Design the nose shell of a survey aircraft: 30 a year, landed on wet grass. Datum, in mm: x forward from the rear joint, z from 5 below its belly.

- Body: 96 wide, 110 high; 3 thick bulkhead, half in each piece; carbon tubes, 6 across, y ±36, z 49, to x 120.
- Camera, x 92: dampers on 78 x 40, feet z 36; glass 40 across, z 16.
- Sensor shelf, z 46: screws x 159 and 237, y ±17.
- Pitot tube, 4 across, z 60.5; static port left, x 263, z 51.5.
- Arming button, M8, left, x 24, z 64.
- Hatch above z 74, x 36 to 314, its rear edge leaning aft toward x 4 at z 120: side screws x 52, z 59; magnet 8 x 3, x 288.
- Launch hook: foot 52 x 6 from x 141, seat z 17, front face 2 high, screws x 160 and 174. Pulls 220 N forward.

One shell has to locate a dozen things at different heights, so I sinter it in PA12 and grow the posts from its floor. The wall is 1.3 mm, and the tip is solid where it holds the pitot tube.

The launch pull sets the strongest area. The hook bears on 6 x 2 mm, so the nylon sees 220 / 12 = 18 MPa. I put 3 mm of solid round the recess and 5 mm above its seat, and a 1.6 mm web across the belly ties this block to both sides.

The pull leaves through the carbon tubes. They are glued only in a seat just ahead of the bulkhead, about 15 mm long: 220 / (2 x π x 6 x 15) = 0.4 MPa. Further forward their seats have 0.5 mm of play, because nylon grows with heat and carbon does not.

A raised lip along each side of the opening locates the hatch. Two holes through the web let water pass toward a 3 mm drain near the rear joint. But the window's ring, 44 mm across, dams the floor on the way: with that drain alone, water would stand about 4 mm deep ahead of it before it got round. So a second 3 mm drain goes through the belly just ahead of the ring, at x 118, y 0.

CAD program (FreeCAD, mm):

```python
"""Nose. Holds the camera over its window, the sensor shelf, the probe and the static port, and has a hard point for the launch hook; open under the hatch.

x runs forward from the aircraft's tail: the rear joint, the brief's x = 0, is at x = 772 here. z is the brief's."""

import FreeCAD as App
import Part
from FreeCAD import Vector
import math

X, Y, Z = Vector(1, 0, 0), Vector(0, 1, 0), Vector(0, 0, 1)
SLIDE = 0.3  # on the diameter of a printed or laser-cut bore: running play, or room for glue
LEAD_IN = 0.5
POWDER_HOLE, DRAIN_D = 4.2, 3
BOND, DRY_SEAT, GROWTH = 20, 0.5, 0.005  # the band's reach to each side of its joint; play of the dry seats; the shell's change of length in 45 K
PILOT = 1.7
BODY = [(26, 16, 58, 73, 75, 90, 0, 0), (80, 23, 47, 70, 72, 95, 0, 0), (150, 30, 37, 67, 69, 98, 0, 0), (220, 34, 28, 65, 67, 101, 0, 0),
        (286, 38, 20, 63, 65, 103, 0, 0), (312, 48, 17, 66, 69, 104, 1, 0.8), (345, 48, 14, 62, 74, 105, 1, 0.55), (405, 48, 9, 56, 84, 108, 1, 0.15),
        (470, 48, 6, 52, 94, 111, 1, 0), (540, 48, 4, 50, 105, 115, 1, 0), (620, 48, 3, 49, 111, 118, 1, 0), (690, 48, 3, 50, 108, 118, 1, 0),
        (735, 48, 4, 52, 99, 117, 0.85, 0), (780, 48, 5, 56, 80, 115, 0.35, 0), (835, 47, 7, 59, 64, 114, 0, 0), (900, 45, 10, 60, 62, 112, 0, 0),
        (960, 42, 14, 60, 62, 109, 0, 0), (1010, 36, 19, 60, 62, 103, 0, 0), (1050, 28, 29, 60, 62, 93, 0, 0), (1079, 17, 42, 60, 61, 81, 0, 0),
        (1093, 9, 51, 60, 61, 70, 0, 0), (1100, 3.5, 57, 60, 61, 64, 0, 0)]
ROUND = [(1, 0), (1, 0.34), (0.9, 0.67), (0.67, 0.9), (0.34, 1), (0, 1)]  # control points of a quarter section
SADDLE = [(1, 0), (0.7, 0.02), (0.74, 0.5), (0.56, 0.95), (0.27, 1), (0, 1)]
NOSE_X = 772
TIP_X = BODY[-1][0]
WALL = 1.3
LID = 1.1
NOSE_DRAINS = (782, 890)  # x of the drains in the belly: near the rear joint, and just ahead of the window's ring, which dams the floor
HATCH_Z, HATCH_FOOT_X, HATCH_TOP, HATCH_TIP_X, HATCH_CORNER = 74, 808, (776, 120), 1086, 12
SILL, LIP, SILL_FROM, SILL_TO = 2, 3, 813, 1048
EAR_X, EAR_Z, EAR_Y, EAR_SEAT = 824, 59, 41.5, 46  # the hatch's side screws
EAR_PLAY = 0.25
MAGNET_X, MAGNET_D, MAGNET_THICK = 1060, 8, 3
PROBE_Z = 60.5
PROBE_D = 4
PROBE_BORE = 2
NOSE_SOLID_X = 1076
STATIC_X, STATIC_Y = 1035, 21  # nipple of the static port in the left wall
HOOK_X = 925
HOOK_SEAT = 17
HOOK_THICK = 6
HOOK_REAR = -12
HOOK_FRONT = 40
HOOK_SCREWS = (7, 21)
HOOK_WALL, HOOK_TOP, HOOK_WEB_Z = 3, HOOK_SEAT + 5, 30  # the hard point round the recess; a web across the belly carries it
PLY = 3
FRONT_FRAME = [(19, 13), (35, 25), (43.5, 46), (43.5, 78), (22, 106)]
LONGERON_Y = 36
LONGERON_Z = 49
LONGERON_D = 6
LONGERON_FROM = 392
LONGERON_LENGTH = 500
HOOP_THICK = 1.6
CAMERA_X = 864
CAMERA_Z = 46
PLATE_THICK = 2
DAMPERS = (78, 40)
DAMPER_HEIGHT = 8
WINDOW_D = 40
WINDOW_Z = 16
SHELF_Z = 46
SHELF_FROM = 925
SHELF_TO = 1015
SHELF_SCREWS = [(x, y) for x in (SHELF_FROM + 6, SHELF_TO - 6) for y in (-17, 17)]
NIPPLES = (7.5, 2.5)
STATIC_Z = SHELF_Z + PLY + NIPPLES[1]
SWITCH_X, SWITCH_Z, SWITCH_Y, SWITCH_PANEL = 796, 64, 46.5, 3  # arming button, on the left side


def rod(start, way, d, length):
    return Part.makeCylinder(d / 2, length, Vector(start), way)


def cone(start, way, d0, d1, length):
    return Part.makeCone(d0 / 2, d1 / 2, length, Vector(start), way)


def end_room(free):
    """Beyond the end of a tube or wire that slides over this length, for the shell to shrink in the cold."""
    return round(0.5 + GROWTH * free, 1)


def tube_seats(start, way, d, length, joint):
    """For a carbon tube: the band that is glued, about the joint at that distance from its start, and the wider dry seats on both sides of it."""
    middle = Vector(start) + way * joint
    return [rod(middle - way * BOND, way, d + SLIDE, 2 * BOND)] + [rod(middle + out * BOND, out, d + DRY_SEAT, free + end_room(free) - BOND) for out, free in ((-way, joint), (way, length - joint))]


def block(x0, x1, y0, y1, z0, z1):
    return Part.makeBox(x1 - x0, y1 - y0, z1 - z0, Vector(x0, y0, z0))


def fair(points):
    curve = Part.BSplineCurve()
    curve.interpolate(Points=points, Parameters=[float(i) for i in range(len(points))])
    return curve.toShape()


def closed(*edges):
    """A wire of curves, with a straight line from the end of each to the start of the next."""
    loop = []
    for a, b in zip(edges, (*edges[1:], edges[0])):
        p, q = a.valueAt(a.LastParameter), b.valueAt(b.FirstParameter)
        loop.append(a)
        if (p - q).Length > 1e-6:
            loop.append(Part.LineSegment(p, q).toShape())
    return Part.Wire(loop)


def body_row(x):
    """The fuselage's row at x, on curves through BODY that never overshoot it."""
    k = min(max(sum(r[0] <= x for r in BODY) - 1, 0), len(BODY) - 2)
    rate = lambda j: [(v - u) / (BODY[j + 1][0] - BODY[j][0]) for u, v in zip(BODY[j], BODY[j + 1])]
    slope = lambda j: [2 * p * q / (p + q) if p * q > 0 else 0 for p, q in zip(rate(max(j - 1, 0)), rate(min(j, len(BODY) - 2)))]
    h = BODY[k + 1][0] - BODY[k][0]
    t = (x - BODY[k][0]) / h
    return [(1 + 2 * t) * (1 - t) ** 2 * a + t * (1 - t) ** 2 * h * p + t * t * (3 - 2 * t) * b + t * t * (t - 1) * h * q
            for a, b, p, q in zip(BODY[k], BODY[k + 1], slope(k), slope(k + 1))]


def body_arch(x, half, foot, crown, flare):
    """Points from one side over the crown (or under the belly) to the other."""
    net = [[a + (b - a) * flare for a, b in zip(p, q)] for p, q in zip(ROUND, SADDLE)]
    quarter = [[sum(math.comb(5, i) * (k / 8) ** i * (1 - k / 8) ** (5 - i) * net[i][j] for i in range(6)) for j in (0, 1)] for k in range(9)]
    return [Vector(x, half * u, foot + (crown - foot) * v) for u, v in quarter + [(-u, v) for u, v in quarter[-2::-1]]]


def body_section(x, inset=0.0):
    _, half, belly, foot, top, crown, flare, under = body_row(x)
    if inset:
        inset *= math.hypot(1, (body_row(x + 1)[5] - body_row(x - 1)[5]) / 2)
        half -= inset
        belly, foot, top, crown = belly + inset, foot + inset * under, top - inset * flare, crown - inset
    return closed(fair(body_arch(x, half, top, crown, flare)), fair(body_arch(x, half, foot, belly, under)[::-1]))


def fuselage(x0, x1, inset=0.0):
    """The fuselage from x0 to x1, or the room inside it. Its sections crowd toward the nose."""
    count, crowd = 23, 1.3
    sections = [body_section(x1 - (x1 - x0) * (1 - k / (count - 1)) ** crowd, inset) for k in range(count)]
    return Part.makeLoft(sections, True, False, False, 8)


def half_width(x, z):
    """Of the nose, above its widest line."""
    _, half, _, _, top, crown, flare, _ = body_row(x)
    arch = body_arch(x, half, top, crown, flare)
    a, b = next(pair for pair in zip(arch, arch[1:]) if pair[1].z >= z)
    return a.y + (b.y - a.y) * (z - a.z) / (b.z - a.z)


def frame_outline(x, half, grow=0.0):
    """A bulkhead's outline, in y and z."""
    corners = [Vector(x, y, z) for y, z in half + [(-y, z) for y, z in half[::-1]]]
    normals = [(q - p).cross(X).normalize() for p, q in zip(corners, corners[1:] + corners[:1])]
    radius = 12
    arcs = []
    for corner, a, b in zip(corners, normals[-1:] + normals[:-1], normals):
        centre = corner - (a + b) * (radius / (1 + a.dot(b)))
        r = radius + grow
        arcs.append(Part.Arc(centre + a * r, centre + (a + b).normalize() * r, centre + b * r).toShape())
    return Part.Face(closed(*arcs))


def frame_seat(x, half):
    """At a joint of the fuselage: the rebate that takes half of the bulkhead on each side, and the opening in the rings behind it."""
    return [frame_outline(x - deep, half, grow).extrude(X * (2 * deep)) for grow, deep in ((SLIDE, PLY / 2), (-3, PLY + 0.1))]


def post(x, y, top, d=8):
    return rod((x, y, top), -Z, d, top)


def insert_hole(mouth, way, d, length):
    """For a heat-set insert of thread d, with room beyond it for the screw's tip."""
    return rod(mouth, way, d + 1, length).fuse(rod(mouth, way, d + 0.4, length + 3)).removeSplitter()


def longeron_bores():
    """The longerons are glued across the nose's joint only, where they take the launch's pull; they slide everywhere else."""
    return [seat for side in (1, -1)
            for seat in tube_seats((LONGERON_FROM, side * LONGERON_Y, LONGERON_Z), X, LONGERON_D, LONGERON_LENGTH, NOSE_X - LONGERON_FROM)]


def longeron_seats(x0, x1):
    return [block(x0, x1, *sorted((side * (LONGERON_Y - 4.5), side * 60)), LONGERON_Z - 4.5, LONGERON_Z + 4.5) for side in (1, -1)]


def longeron_mouths(x, way):
    return [cone(Vector(x, side * LONGERON_Y, LONGERON_Z) - X * way * 0.2, X * way, LONGERON_D + SLIDE + 2 * LEAD_IN + 0.4, LONGERON_D, LEAD_IN + 0.35) for side in (1, -1)]


def drain(x):
    return rod((x, 0, 0), Z, DRAIN_D, body_row(x)[2] + WALL + 1)


def hatch_prism():
    """Across the hatch as it is seen from the side."""
    top_x, top_z = HATCH_TOP
    outline = [(HATCH_FOOT_X, HATCH_Z), (HATCH_TIP_X, HATCH_Z), (HATCH_TIP_X, top_z), (top_x, top_z), (HATCH_FOOT_X, HATCH_Z)]
    prism = Part.Face(Part.makePolygon([Vector(x, -60, z) for x, z in outline])).extrude(Y * 120)
    foot = [e for e in prism.Edges if (e.CenterOfMass - Vector(HATCH_FOOT_X, 0, HATCH_Z)).Length < 0.01]
    return prism.makeFillet(HATCH_CORNER, foot)


def sill_prism(inset, z0, z1, longer=0.0):
    """Over the outline that lies so far inside the hatch's skin at the top of the lip."""
    xs = [SILL_FROM - longer + (SILL_TO - SILL_FROM + 2 * longer) * k / 8 for k in range(9)]
    left, right = ([Vector(x, side * (half_width(x, HATCH_Z + LIP) - inset), z0) for x in xs] for side in (1, -1))
    return Part.Face(closed(fair(left), fair(right[::-1]))).extrude(Z * (z1 - z0))


def round_hook(wall, top):
    return block(HOOK_X + HOOK_REAR - wall, HOOK_X + HOOK_FRONT + wall, -HOOK_THICK / 2 - wall, HOOK_THICK / 2 + wall, 0, top)


sides, plate = (1, -1), CAMERA_Z - PLATE_THICK - DAMPER_HEIGHT
dampers = [(CAMERA_X + i * DAMPERS[0] / 2, j * DAMPERS[1] / 2) for i in sides for j in sides]
switch, static = Vector(SWITCH_X, SWITCH_Y, SWITCH_Z), Vector(STATIC_X, STATIC_Y, STATIC_Z)
web_x, limber_y = HOOK_X + sum(HOOK_SCREWS) / 2, HOOK_THICK / 2 + HOOK_WALL + POWDER_HOLE / 2 + 1
web = block(web_x - HOOP_THICK / 2, web_x + HOOP_THICK / 2, -60, 60, 0, HOOK_WEB_Z)
web = web.cut([rod((web_x - 5, side * limber_y, body_row(web_x)[2] + POWDER_HOLE - 1), X, POWDER_HOLE, 10) for side in sides])

room = fuselage(NOSE_X + PLY, NOSE_SOLID_X, WALL)
room = room.cut([
    block(SILL_FROM, TIP_X, -60, 60, HATCH_Z - SILL, HATCH_Z + 1), block(SILL_TO, TIP_X, -60, 60, HATCH_Z - 5, 130),
    *longeron_seats(NOSE_X, NOSE_X + BOND - 1), *longeron_seats(LONGERON_FROM + LONGERON_LENGTH - 10, LONGERON_FROM + LONGERON_LENGTH + 2.5), round_hook(HOOK_WALL, HOOK_TOP), web,
    *(post(x, y, plate) for x, y in dampers), *(post(x, y, SHELF_Z, 6) for x, y in SHELF_SCREWS), post(CAMERA_X, 0, WINDOW_Z + 2, WINDOW_D + 4),
    *(cone((EAR_X, side * (EAR_Y + EAR_PLAY), EAR_Z), Y * side, 7, 17, 7) for side in sides), rod(switch - Y * SWITCH_PANEL, Y, 17, 10), rod(static, Y, PROBE_D, 20)])
room = room.removeSplitter()

nose = fuselage(NOSE_X, TIP_X)
nose = nose.cut(hatch_prism())
nose = nose.cut(room)
nose = nose.fuse(sill_prism(LID + 0.7, HATCH_Z - 1, HATCH_Z + LIP, -3)).removeSplitter()
nose = nose.cut(sill_prism(LID + 1.9, HATCH_Z - SILL - 0.5, HATCH_Z + LIP + 1, 0.5))
nose = nose.cut([
    *frame_seat(NOSE_X, FRONT_FRAME), *longeron_bores(), rod((TIP_X + 1, 0, PROBE_Z), -X, PROBE_D + SLIDE, 30), rod((MAGNET_X, 0, HATCH_Z), -Z, MAGNET_D + SLIDE, MAGNET_THICK),
    rod((CAMERA_X, 0, WINDOW_Z), Z, WINDOW_D + SLIDE, 3), rod((CAMERA_X, 0, 0), Z, WINDOW_D - 5, WINDOW_Z + 1), *(drain(x) for x in NOSE_DRAINS),
    *longeron_mouths(NOSE_X + PLY + 0.1, 1), *longeron_mouths(LONGERON_FROM + LONGERON_LENGTH - 10, 1),
    round_hook(SLIDE / 2, HOOK_SEAT), *(post(HOOK_X + x, 0, HOOK_TOP + 1, 3.4) for x in HOOK_SCREWS),
    *(insert_hole((x, y, plate), -Z, 3, 4) for x, y in dampers), *(rod((x, y, SHELF_Z), -Z, PILOT, 7.3) for x, y in SHELF_SCREWS),
    *(rod((EAR_X, side * EAR_SEAT, EAR_Z), Y * side, 6.2, 5) for side in sides), rod((EAR_X, -60, EAR_Z), Y, 3.4, 120),
    rod(switch, Y, 11.5, 5), rod(switch + Y, -Y, 8 + SLIDE, SWITCH_PANEL + 2), rod(static - Y, Y, PROBE_BORE, 30)])

result = nose.removeSplitter()
Part.show(result)
```
